- Four of these carry a hospital cart; each joins a castor to the cart's welded base.
- Heights are measured from the leg's lower end.
- Castor: a plug stem, 34.6 mm in diameter and 45 long, enters from below. It has an M6 cross thread 28 mm up, reached from the cart's rear, which sets the castor's direction. The wheel meets the floor 143 mm below the leg, up to 25 mm off its axis.
- Base: a stainless tube, 25 mm square, whose end is coped to a radius of 19.05. It lies between heights 153 and 178 and is welded on.
- Top: open to view, closed by a push-in cap 10 mm deep.
- Load: 1,300 N upright when two legs carry the loaded cart, and 300 N sideways at the floor.
- Washed and wiped with disinfectant.
- 400 a year.

A plug-in castor below and a coped tube at the side both call for a round tube. The cope sets 38 mm outside; a 1.5 mm wall leaves a 35 mm bore, 0.4 over the stem. Stainless steel 304 welds to the base and needs no coating that washing could lift.

The sideways push decides the strength. From the floor to the underside of the base tube is 143 + 153 = 296 mm, so 300 N makes 89 N m. On a section modulus of 1,510 mm³ that is 59 MPa. The upright load adds about 8, and 22 more where the wheel stands 25 mm off the axis.

The leg is sawn to 183 mm. It stands 5 mm above the base tube, which leaves room for the weld and the cap.

One 6.4 mm hole, 28 mm up, takes the cross screw. It is drilled only after welding: the weld may turn or pull the leg, and the hole decides whether the castor runs straight.

The part in FreeCAD (millimetres):

```python
"""Leg."""

import FreeCAD as App
import Part
from FreeCAD import Vector

Y = Vector(0, 1, 0)
LEG_D = 38
LEG_Z = (165, 348)
TUBE_T = 1.5
STEM_SCREW_Z = 28
STEM_HOLE = 6.4

length = LEG_Z[1] - LEG_Z[0]
leg = Part.makeCylinder(LEG_D / 2, length)
leg = leg.cut(Part.makeCylinder(LEG_D / 2 - TUBE_T, length))

# the stem's screw hole, through the +y wall only
hole = Part.makeCylinder(STEM_HOLE / 2, TUBE_T + 2, Vector(0, LEG_D / 2 + 1, STEM_SCREW_Z), -Y)
leg = leg.cut(hole)

result = leg
Part.show(result)
```
